On its way from spool to print head, the filament passes a sensor that notices when it runs out. This piece holds the sensor and the guide tubes on both sides of it.

Origin: the deck's top, midway between two M4 threads 36 mm apart in x. x runs right, y back.
- The filament's line is at y = 0, z = 86, running left.
- Sensor: 28 long, 10 deep, centred at x = -31, from 9 below to 4 above the line. Two 2.9 mm screws, 18 apart, 6 below the line.
- From the right, a 4 mm guide tube rises at 60 degrees and must turn level into the sensor; it takes bends down to 30 mm radius.
- On the left, at x = -60, a second 4 mm tube starts, held by a glued collet cartridge, 7 across and 6.5 deep.
- A frame member lies 13 mm in front.
- The filament drags with up to 10 N.

50 a year.

The curved path for the incoming tube decides the process. It is a 4.4 mm channel on a 32 mm radius, right through the post, which no drill can make. PA12 powder printing builds it in, and the post itself then bends the tube. The post's left side alone is too far from the sensor: a channel that ends there, 6 mm short, lets the tube go while it still climbs at 11 degrees. Running on straight, the tube then meets the sensor about 0.6 mm too high, and the end of a new filament can catch there. So a nose, 12 mm wide and 10 high about the filament's line, carries the channel on to x = -15, 2 mm from the sensor, which leaves under 4 degrees and 0.1 mm.

The post is 22 x 16 mm and 92 high, on a foot 48 mm long and 6 thick with two M4 screws. It reaches 8 mm forward, clear of the frame member. A 6 mm wide groove in its front leaves two ribs and saves material. The filament's 10 N at 86 mm gives 860 N mm, under 1 MPa at the foot.

An arm 7 mm thick runs left behind the sensor, its face at y = 5 where the sensor's back lies, with 2.3 mm pilot holes for the screws. At its end a block holds the cartridge in a 7.15 mm hole, 6.5 deep, with a 2.2 mm way for the filament. The block ends 1 mm from the sensor, so the sensor comes off forward on its own.

The model, in FreeCAD:

```python
"""Sensor post."""

import FreeCAD as App
import Part
from FreeCAD import Vector

RIGHT = Vector(1, 0, 0)
BACK = Vector(0, 1, 0)
UP = Vector(0, 0, 1)
BOTH = (-1, 1)
CLEAR = {3: 3.4, 4: 4.5, 5: 5.5, 6: 6.6, 8: 9, 12: 13}  # clearance holes
PILOT = {2.2: 1.7, 2.9: 2.3}  # holes for thread-forming screws
FITTING_D, FITTING_DEPTH, FITTING_GAP, TUBE_D, TUBE_PLAY = 7, 6.5, 0.15, 4, 0.4  # bonded collet cartridges for the filament's 4 x 2 guide tube
FILAMENT_BORE = 2
POST_H = 92
POST_FLANGE = 6
SENSOR_X = -31
SENSOR_L = 28
FILAMENT_Z = 86
OUTLET_X = -60
POST_SCREWS, SENSOR_SCREWS = [(s * 18, 0) for s in BOTH], [(s * 9, -6) for s in BOTH]
INLET_BEND_R = 32
INLET_SLOPE = 60


def about(size, middle=0):
    return middle - size / 2, middle + size / 2


def block(x, y, z):
    """A box from its spans along x, y and z."""
    return Part.makeBox(x[1] - x[0], y[1] - y[0], z[1] - z[0], Vector(x[0], y[0], z[0]))


def holes(points, way, d, depth):
    """Round holes that start at the points and run the given way."""
    return [Part.makeCylinder(d / 2, depth, Vector(*p), way) for p in points]


def fitting_hole(point, way, depth):
    """For a collet cartridge, with the filament's way beyond it."""
    return (holes([point], way, FITTING_D + FITTING_GAP, FITTING_DEPTH)
            + holes([point], way, FILAMENT_BORE + 0.2, depth))


def at_z(points, z):
    return [(x, y, z) for x, y in points]


def at_y(points, y):
    return [(x, y, z) for x, z in points]


def shifted(points, by):
    return [(x + by[0], y + by[1]) for x, y in points]


post = block(about(22), about(16), (0, POST_H))
top_corners = [e for e in post.Edges
               if abs(e.CenterOfMass.z - POST_H) < 0.01 and abs(abs(e.CenterOfMass.x) - 11) < 0.01]
post = post.makeFillet(6, top_corners)
post = post.fuse(block(about(48), about(16), (0, POST_FLANGE))).removeSplitter()
post = post.cut(block(about(6), (-8, -4), (POST_FLANGE, POST_H - 14)))  # leaves two ribs

post = post.multiFuse([
    block((OUTLET_X, 0), (5, 12), (FILAMENT_Z - 14, FILAMENT_Z + 4)),  # arm for the sensor
    block((OUTLET_X, SENSOR_X - SENSOR_L / 2 - 1), (-6, 12), about(12, FILAMENT_Z)),  # holds the head's guide tube
    block((SENSOR_X + SENSOR_L / 2 + 2, 0), about(12), about(10, FILAMENT_Z)),  # nose: carries the spool's guide tube on until it is nearly level
]).removeSplitter()

for hole in fitting_hole((OUTLET_X, 0, FILAMENT_Z), RIGHT, SENSOR_X - OUTLET_X):
    post = post.cut(hole)

# bends the spool's guide tube up to the sensor
inlet_x = SENSOR_X + SENSOR_L / 2
circle = Part.makeCircle((TUBE_D + TUBE_PLAY) / 2, Vector(inlet_x, 0, FILAMENT_Z), RIGHT)
bend = Part.Face(Part.Wire([circle])).revolve(
    Vector(inlet_x, 0, FILAMENT_Z - INLET_BEND_R), BACK, INLET_SLOPE + 20)
post = post.cut(bend)

screw_holes = holes(at_y(shifted(SENSOR_SCREWS, (SENSOR_X, FILAMENT_Z)), 5), BACK, PILOT[2.9], 7)
screw_holes += holes(at_z(POST_SCREWS, 0), UP, CLEAR[4], POST_FLANGE)
for hole in screw_holes:
    post = post.cut(hole)

result = post.removeSplitter()
Part.show(result)
```
